An encoder clamped to a motor's shaft must not turn with it, yet has to follow about 0.2 mm of movement along the shaft and slight wobble at 2000 rpm. From the plane of the mounting boss, centred on the shaft, the encoder's face stands 5.3 mm behind and has four M3 threads at the corners of a 42 x 24 mm rectangle, on a land 49 mm wide; its 20 mm hub comes forward through the middle, and the boss has two M4 threads, 45 mm to either side of the shaft's axis, in the direction of the rectangle's long side. The encoder must be trimmed by 10 degrees each way before it is fixed; 400 are needed a year, for use near 100 °C.

The link has to be stiff in turning and soft along the shaft, which is what a thin, wide strip does. At 36 mm wide and 0.3 mm thick, it is 120 times as wide as it is thick, so it hardly gives in its own plane but bends easily out of it. Hard 301 stainless keeps its spring when warm and does not rust.

The middle is screwed to the encoder. Beyond the 49 mm land the strip is free for about 10 mm on each side, and there it flexes. A 5 mm joggle with 1.2 mm inside bends then brings each wing down to the boss.

Each wing has an arc slot 4.5 mm wide on a 90 mm circle, which gives 12 degrees of trim each way. A 29 mm hole clears the hub. The strip is laser cut flat, then joggled.

CAD program (build123d, mm):

```python
"""Encoder tether. Origin: on the axis, in the plane that the wings lie on. It is stiff in turning and gives along the shaft."""

import math
from build123d import *

CLEARANCE = {3: 3.4, 4: 4.5, 5: 5.5, 6: 6.6, 8: 9}
TETHER_T, TETHER_W, TETHER_SPAN, TETHER_WEB, TETHER_JOG, TETHER_R, TETHER_BORE = 0.3, 36, 103, 36, 5, 1.2, 29
TETHER_SCREW = 3
TETHER_HOLES = (42, 24)
WING_SCREW = 4
WING_CIRCLE = 90
WING_SWING = 12
WING_CORNER = 3


def square_of(wide, high, x=0, y=0):
    return [(x + i * wide / 2, y + j * high / 2) for i, j in ((1, 1), (-1, 1), (-1, -1), (1, -1))]


TETHER_SCREWS = square_of(*TETHER_HOLES)


def mirrored(spots):
    return [(-x, y) for x, y in spots]


def wing_slots(shift=0):
    """The arc slots in which the encoder is turned to align it with the magnets; shift moves them outward in the flat blank."""
    with BuildSketch() as slots:
        with BuildLine(mode=Mode.PRIVATE) as path:
            CenterArc((shift, 0), WING_CIRCLE / 2, -WING_SWING, 2 * WING_SWING)
        with PolarLocations(0, 2):
            SlotArc(path.edge(), CLEARANCE[WING_SCREW])
    return slots.sketch


tip, web, t, slots = TETHER_SPAN / 2, TETHER_WEB, TETHER_T, wing_slots()
side = [(web, TETHER_JOG), (web, 0), (tip, 0), (tip, t), (web + t, t), (web + t, TETHER_JOG + t)]
with BuildPart() as tether:
    with BuildSketch(Plane.XZ) as strip:
        Polygon(*side, *mirrored(reversed(side)), align=None)
        for corners, radius in (((side[0], side[4]), TETHER_R), ((side[1], side[5]), TETHER_R + t)):
            fillet([v for v in strip.vertices() if any(math.dist((abs(v.X), v.Y), corner) < 1e-6 for corner in corners)], radius)
    extrude(amount=TETHER_W / 2, both=True)
    fillet(tether.edges().filter_by(Axis.Z).filter_by(lambda e: abs(abs(e.center().X) - tip) < 1e-6), WING_CORNER)
    extrude(slots, t, mode=Mode.SUBTRACT)
    Hole(TETHER_BORE / 2)
    with Locations(TETHER_SCREWS):
        Hole(CLEARANCE[TETHER_SCREW] / 2)

result = tether.part
```
